This is the middle of a drilling head's gear case, between two 50 mm covers that hold the bearings. The covers will copy your outline, screws and dowels.

Datum: spindle axis, lower joint face; "back" is toward the carriage.

- Gears: one of 276 mm tip diameter on the axis; two of 114 mm, 129.4 mm to each side and 129.4 mm back. They fill heights 8 to 97 mm.
- The upper joint is at 101 mm.
- Carriage: flat, 430 mm wide, 214.6 mm back. Two M16 bolts enter the ring at ±174 mm, at mid-height.
- Sight glass M18 × 1.5 in one side, 140 mm back, 55 mm up.
- Cover screws: M12, reaching 20 mm in. Dowels: 10 × 30 mm.

Peak torque is 13 kNm, shared with the covers: 12.5 kN per carriage bolt. The feed adds 65 kN along the spindle axis, which tips the case on the carriage: about 17 kN more on each of the ring's two bolts. They are class 10.9. Must hold oil and keep the bearings in line. 60 a year.

Bearing alignment and tight joints decide this part. At 60 a year I mill it from 110 mm S355 plate, faced to 101 mm on both sides; 101.6 mm plate would leave only 0.3 mm a side for scale, bow and rolling tolerance. A casting would need a pattern.

The cavity follows the three gears with 4 mm of clearance at their tips. Outside, the ring stays within 215 mm to each side and ends in a flat foot for the carriage. At the front the wall is 24 mm, which leaves 6 mm of steel on each side of an M12 thread.

Eight screw holes are drilled right through at 10.3 mm and tapped 24 mm deep from both faces, so one drilling serves both covers. Two dowel holes per face are 16 mm deep: 10 mm for a press fit above, and 10.03 mm below, where the ring slips over dowels already in the cover. The M16 threads in the foot are 29 mm deep. Torque and feed together pull about 29 kN on each bolt, well under the 100 kN or so to which it is tightened. The drillings for these threads run 35 mm deep at full diameter and pass the cavity with only 1.7 mm of steel, so they must go no deeper, or oil leaks out along the bolts. The sight glass enters where the wall is about 25 mm thick.

The model, in FreeCAD:

```python
"""Case ring."""

import math
import FreeCAD as App
import Part
from FreeCAD import Vector

T25 = 25.4
PITCH = {3: 0.5, 5: 0.8, 6: 1, 8: 1.25, 10: 1.5, 12: 1.75, 16: 2, 18: 1.5, 20: 2.5}  # M18 is the fine thread of the sight glass
CASE_SEAT = 10
CASE_SLIP = 10.03
DRILL_LINE = 365
CARRIAGE_Z = 125
MODULE = 6
BULL_TEETH = 44
PINION_TEETH = 17
PINION_AT = MODULE * (BULL_TEETH + PINION_TEETH) / 2 * math.sqrt(0.5)
CASE_RING = 101
CASE_HALF = 215
CASE_FOOT = DRILL_LINE - CARRIAGE_Z - T25
CASE_BOLT_X = 174
CASE_SCREWS = [(0, -154), (0, 202)] + [(s * x, y) for s in (-1, 1) for x, y in ((120, -96), (170, 22), (198, 198))]
CASE_DOWELS, CASE_CORE, CASE_THREAD = [(-65, -139.5), (65, -139.5)], 10.3, 24  # the ring is drilled through, and tapped M12 from both faces
PINIONS = [(-PINION_AT, PINION_AT), (PINION_AT, PINION_AT)]
OIL_LEVEL = (140, 55)
DOWEL_DEPTH = 16
X = Vector(1, 0, 0)
Y = Vector(0, 1, 0)
Z = Vector(0, 0, 1)
SIDES = (1, -1)


def polar(r, angle, centre=(0, 0)):
    return centre[0] + r * math.cos(math.radians(angle)), centre[1] + r * math.sin(math.radians(angle))


def bearing_of(a, b):
    return math.degrees(math.atan2(b[1] - a[1], b[0] - a[0]))


def face_of(arcs):
    """A face from corners (start, middle, end), with straight lines from each to the next."""
    edges = []
    for (a, m, b), following in zip(arcs, arcs[1:] + arcs[:1]):
        if math.dist(a, b) > 1e-6:
            edges.append(Part.Arc(Vector(*a, 0), Vector(*m, 0), Vector(*b, 0)).toShape())
        if math.dist(b, following[0]) > 1e-6:
            edges.append(Part.LineSegment(Vector(*b, 0), Vector(*following[0], 0)).toShape())
    return Part.Face(Part.Wire(edges))


def around(*circles):
    """The outline that runs anticlockwise round circles (x, y, r); a negative radius is a hollow."""
    normals = [bearing_of(a, b) - math.degrees(math.acos((a[2] - b[2]) / math.dist(a[:2], b[:2]))) for a, b in zip(circles, circles[1:] + circles[:1])]
    arcs = []
    for k, (x, y, r) in enumerate(circles):
        sweep = (normals[k] - normals[k - 1]) % 360 - 360 * (r < 0)
        arcs.append([polar(r, normals[k - 1] + sweep * f, (x, y)) for f in (0, 0.5, 1)])
    return face_of(arcs)


def discs(d, centres, start, end):
    """Upright cylinders from start to end."""
    return [Part.makeCylinder(d / 2, end - start, Vector(x, y, start), Z) for x, y in centres]


def tapped(d, depth, place, way):
    """The cutter of a blind tapped hole; way points out of its face."""
    core, deep = (d - PITCH[d]) / 2, depth + 3 * PITCH[d]
    thread = Part.makeCylinder(d / 2, depth, place, -way)
    drill = Part.makeCylinder(core, deep, place, -way)
    tip = Part.makeCone(core, 0, 0.6 * core, place - way * deep, -way)
    return thread.fuse([drill, tip]).removeSplitter()


def case_outline():
    return around((0, 0, 166), (PINION_AT, PINION_AT, CASE_HALF - PINION_AT), (CASE_HALF, CASE_FOOT, 0), (-CASE_HALF, CASE_FOOT, 0), (-PINION_AT, PINION_AT, CASE_HALF - PINION_AT))


def gear_room():
    return around((0, 0, 142), (*PINIONS[1], 61), (*PINIONS[0], 61))


def case_plate(t):
    plate = case_outline().extrude(Z * t)
    for s in SIDES:
        plate = plate.cut(tapped(16, 29, Vector(s * CASE_BOLT_X, CASE_FOOT, t / 2), Y))
    return plate


p = case_plate(CASE_RING)
p = p.cut(gear_room().extrude(Z * (CASE_RING + 2)).translated(Vector(0, 0, -1)))
p = p.cut(Part.makeCylinder(18 / 2, CASE_HALF - PINION_AT, Vector(PINION_AT, *OIL_LEVEL), X))
p = p.cut(discs(CASE_CORE, CASE_SCREWS, -1, CASE_RING + 1))
for z in (0, CASE_RING - CASE_THREAD):
    p = p.cut(discs(12, CASE_SCREWS, z, z + CASE_THREAD))
for d, z in ((CASE_SLIP, 0), (CASE_SEAT, CASE_RING - DOWEL_DEPTH)):
    p = p.cut(discs(d, CASE_DOWELS, z, z + DOWEL_DEPTH))

result = p
Part.show(result)
```
